This is the sliding half of a cone clutch, which lets a robot's flipper give way under a blow. Springs push it into a bronze wheel, and it passes its share of torque to a hub. Heights are from the wheel's middle.

- Wheel: a 10° conical seat, 67.2 mm across at 3 mm and 70 mm at 11 mm.
- Hub: 39.96 mm across, with two opposite slots 8 mm wide, whose floors lie at a 17.2 mm radius.
- Spring: its inner edge, 41 mm across, presses at a height of 15 mm with 7.3 kN.
- Torque: 110 N m at slip.
- It must slide about 2 mm along the hub as the wheel's two seats wear, in grease.
- Needed: two a year.

The plate must turn with the hub and still slide on it. Two tabs in the bore, running in the hub's slots, do both without loose keys. A laser cuts them together with the bore from C45 plate. The rim and the 10° cone are then turned, since the cone must run true.

The part is 12 mm thick: 8 mm of cone and a 4 mm rim. That thickness also serves the tabs. At slip each carries 110 / (2 × 0.0187) = 2.9 kN. It bears on 2.5 × 12 mm of slot wall, about 98 MPa, and its root shears at 32 MPa.

The tabs are 7.6 mm wide and reach in to a 17.5 mm radius. That leaves 0.4 mm across the slot and 0.3 mm at its floor, so they slide freely. The 40.4 mm bore clears the hub, yet still gives the spring's 41 mm edge metal to press on.

The part in FreeCAD (millimetres):

```python
"""Pressure plate. The sliding cone; its two tabs run in the hub's slots."""

import math
import FreeCAD as App
import Part
from FreeCAD import Vector

HUB_BEARING = (40, 52, 7)  # 6808
SLEEVE_D = HUB_BEARING[0]
WHEEL_W = 22
CLUTCH_D = 70
CONE_ANGLE = 10
CONE_Z = 3
CONE_T = 12
CONE_SMALL_D = CLUTCH_D - (WHEEL_W - 2 * CONE_Z) * math.tan(math.radians(CONE_ANGLE))
PRESSURE_PLATE_BORE, PRESSURE_TAB_W, PRESSURE_TAB_H = 40.4, 7.6, 2.5


def clutch_cone():
    """A cone with its rim, on one side of the wheel."""
    cone = Part.makeCone(CONE_SMALL_D / 2, CLUTCH_D / 2, WHEEL_W / 2 - CONE_Z, Vector(0, 0, CONE_Z))
    rim = Part.makeCylinder(CLUTCH_D / 2, CONE_Z + CONE_T - WHEEL_W / 2, Vector(0, 0, WHEEL_W / 2))
    return cone.fuse(rim).removeSplitter()


def pressure_plate_hole_sketch():
    r = PRESSURE_PLATE_BORE / 2
    x = PRESSURE_TAB_W / 2
    y_tip = SLEEVE_D / 2 - PRESSURE_TAB_H
    y_root = math.sqrt(r**2 - x**2)
    right = Part.Arc(Vector(x, -y_root, 0), Vector(r, 0, 0), Vector(x, y_root, 0)).toShape()
    top_tab = Part.makePolygon([Vector(x, y_root, 0), Vector(x, y_tip, 0), Vector(-x, y_tip, 0), Vector(-x, y_root, 0)])
    left = Part.Arc(Vector(-x, y_root, 0), Vector(-r, 0, 0), Vector(-x, -y_root, 0)).toShape()
    bottom_tab = Part.makePolygon([Vector(-x, -y_root, 0), Vector(-x, -y_tip, 0), Vector(x, -y_tip, 0), Vector(x, -y_root, 0)])
    return Part.Face(Part.Wire([right] + top_tab.Edges + [left] + bottom_tab.Edges))


plate = clutch_cone()
plate = plate.cut(pressure_plate_hole_sketch().extrude(Vector(0, 0, CONE_Z + CONE_T)))

result = plate.removeSplitter()
Part.show(result)
```
